Users set a solder nozzle by sliding and turning the rod that it hangs on, then lock it. This block is the lock. Datum: rod axis x = 0, chassis face z = 0, chassis lower edge y = 0.
- Rod: 4 mm, ground and hardened, axis along y at z = 6.5. It moves 20 mm up, turns 20° each way and pulls out downward.
- It must stay put when the nozzle is knocked, and the lock must not mark it.
- Chassis: holes for M2.5 screws at x −9.5 and 2.5, y = 2.5, entered from behind. The screws reach 3 mm past the face.
- Chassis edge at x = 8.5; cover 26 mm in front of the face.
- One hex key, from the front. Quantity 500 a year.

A set screw could mark the rod, so the block grips it all round: a 4.03 mm reamed bore with a 0.8 mm slit through it. Position along the chassis isn't critical, since the nozzle is aimed by hand, and two screws without dowels are enough.

The block is 19.5 × 6 × 12 mm, milled from 6061-T6, with the slit cut last so that the bore is reamed in solid metal. The slit is open on the left and ends 2 mm short of the right end, which leaves a hinge there. The M3 clamp screw stands 10.7 mm from the hinge and the rod 6 mm, so the rod feels about 1.8 times the screw's force.

The right fixing thread lies partly under the bore and is only 3.7 mm deep, so that it doesn't break through. The left one goes right through the lower jaw.

CAD program (build123d, mm):

```python
"""Rod block. The rod's axis is at x = 30 here, not at x = 0; y and z count as in the brief."""

from build123d import *

PITCH = {2: 0.4, 2.5: 0.45, 3: 0.5, 4: 0.7, 6: 1}
CLEARANCE = {2: 2.2, 2.5: 2.9, 3: 3.4, 4: 4.5, 6: 6.6}
LEAD = 0.3
REAM_OVER = 0.03
BLOCK_T = 6
LOWER_SCREW_Y = 2.5  # below the middle, so that the screws' heads clear the motor behind the chassis
ROD_D = 4
ROD_X = 30
ROD_H = 6.5
ROD_BLOCK_X, ROD_BLOCK_H, ROD_BLOCK_SCREWS, ROD_CLAMP_X, ROD_SLIT, ROD_SLIT_END = (17.5, 37), 12, (20.5, 32.5), 25.3, 0.8, 35
UP = (0, 0, 1)
NORTH = (0, 1, 0)
STANDING = (Align.CENTER, Align.CENTER, Align.MIN)
CUT = Mode.SUBTRACT


def about(middle, width):
    return middle - width / 2, middle + width / 2


def block(x, y, z, mode=Mode.ADD):
    """A box between two values on each axis."""
    with Locations((x[0], y[0], z[0])):
        Box(x[1] - x[0], y[1] - y[0], z[1] - z[0], align=Align.MIN, mode=mode)


def boss(at, way, d, length, mode=Mode.ADD):
    with Locations(Plane(at, z_dir=way)):
        Cylinder(d / 2, length, align=STANDING, mode=mode)


def cone(at, way, d0, d1, length, mode=Mode.ADD):
    with Locations(Plane(at, z_dir=way)):
        Cone(d0 / 2, d1 / 2, length, align=STANDING, mode=mode)


def hole(at, way, d, depth, lead=0):
    boss(at, way, d, depth, CUT)
    if lead:
        cone(at, way, d + 2 * lead, d, lead, CUT)


def tapped(at, way, m, depth):
    """A blind thread, with its core hole two pitches deeper."""
    hole(at, way, m, depth)
    hole(at, way, m - PITCH[m], depth + 2 * PITCH[m])


y = BLOCK_T / 2
with BuildPart() as p:
    block(ROD_BLOCK_X, (0, BLOCK_T), (0, ROD_BLOCK_H))
    hole((ROD_X, 0, ROD_H), NORTH, ROD_D + REAM_OVER, BLOCK_T, LEAD)
    block((ROD_BLOCK_X[0], ROD_SLIT_END), (0, BLOCK_T), about(ROD_H, ROD_SLIT), CUT)
    hole((ROD_CLAMP_X, y, ROD_H), UP, CLEARANCE[3], ROD_BLOCK_H)
    hole((ROD_CLAMP_X, y, 0), UP, 3, ROD_H)
    hole((ROD_BLOCK_SCREWS[0], LOWER_SCREW_Y, 0), UP, 2.5, ROD_H)
    hole((ROD_BLOCK_SCREWS[0], LOWER_SCREW_Y, ROD_H), UP, CLEARANCE[2.5], ROD_BLOCK_H)
    tapped((ROD_BLOCK_SCREWS[1], LOWER_SCREW_Y, 0), UP, 2.5, 3.7)

result = p.part
```
